Please design the covers that keep chips and coolant off the guide rails of a robot track. Five sit end to end along each side, at a pitch of 1,200 mm. We need 600 a year, and one fitter should be able to lift one off.

Take the beam's outer face and top as datum. The guide rail runs along the beam, 52.5 to 97.5 mm inside that face. The beam has M5 threads 40 mm below its top, at the middle of each cover and 556 mm either side. At every joint a plate or tab under the cover's top takes an M5 screw 21 mm from the joint and 55 mm inside the beam's face.

A moving carriage passes 8 mm inside the beam's face and up to 97 mm above its top. On it, a drive unit stands taller than that and comes within 118 mm of the beam's face. Foot gussets on the outside end 100 mm below the beam's top. Nobody stands on the covers.

The cover has to reach over the rail without touching the carriage, so its shape is an angle: a side screwed to the beam and a top that reaches inwards. One fold in 2 mm DC01 makes it. At 600 a year laser and press brake need no special tool, and the piece weighs about 5.5 kg.

The side is 178 mm high. It starts 58 mm below the beam's top, clear of the gussets, and puts the underside of the top 118 mm above the beam, 21 mm over the carriage. The top is 115 mm wide and ends 113 mm inside the beam's face, 5 mm short of the drive unit.

The length is 1,198 mm, which leaves 2 mm at each joint. The three side holes are 7 mm and the two top holes 6.5 mm, for M5 screws, so a row of covers can be lined up. Powder coat protects the sheet from coolant.

CAD program (FreeCAD, mm):

```python
"""Edge cover. The origin is the middle of the outer top corner, 2 mm outside the beam's face and 120 mm above its top.

COVER_BOTTOM, COVER_TOP and COVER_SCREW_Z are heights above the floor, where the beam's top is at 290.
"""

import math

import FreeCAD as App
import Part
from FreeCAD import Vector


def row(count, pitch, middle=0):
    return [middle + (k - (count - 1) / 2) * pitch for k in range(count)]


THIN = 2
COVER_PITCH = 1200
COVER_L, COVER_W, COVER_BOTTOM, COVER_TOP = COVER_PITCH - 2, 115, 232, 410
COVER_SCREW_XS, COVER_SCREW_Z, COVER_HOLE = row(3, 556), 250, 7
SPLICE_PITCH = 42
SPLICE_IN = 57
SPLICE_HOLE = 6.5
SPLICE_SCREW_XS = row(2, COVER_PITCH - SPLICE_PITCH)


def bent_angle(legs, t, length):
    """Sheet with one bend along x: the outer corner on the origin, the signed legs along y and z."""
    a, b = legs
    u, v = math.copysign(t, a), math.copysign(t, b)
    outer = 2 - 2 * math.sqrt(0.5)
    inner = 2 - math.sqrt(0.5)

    def point(y, z):
        return Vector(-length / 2, y, z)

    section = Part.Wire([
        Part.LineSegment(point(a, 0), point(2 * u, 0)).toShape(),
        Part.Arc(point(2 * u, 0), point(outer * u, outer * v), point(0, 2 * v)).toShape(),
        Part.LineSegment(point(0, 2 * v), point(0, b)).toShape(),
        Part.LineSegment(point(0, b), point(u, b)).toShape(),
        Part.LineSegment(point(u, b), point(u, 2 * v)).toShape(),
        Part.Arc(point(u, 2 * v), point(inner * u, inner * v), point(2 * u, v)).toShape(),
        Part.LineSegment(point(2 * u, v), point(a, v)).toShape(),
        Part.LineSegment(point(a, v), point(a, 0)).toShape(),
    ])
    return Part.Face(section).extrude(Vector(length, 0, 0))


cover = bent_angle((COVER_W, COVER_BOTTOM - COVER_TOP), THIN, COVER_L)
holes = [
    Part.makeCylinder(COVER_HOLE / 2, THIN, Vector(x, 0, COVER_SCREW_Z - COVER_TOP), Vector(0, 1, 0))
    for x in COVER_SCREW_XS
]
holes += [
    Part.makeCylinder(SPLICE_HOLE / 2, THIN, Vector(x, SPLICE_IN, -THIN))
    for x in SPLICE_SCREW_XS
]

result = cover.cut(holes)
Part.show(result)
```
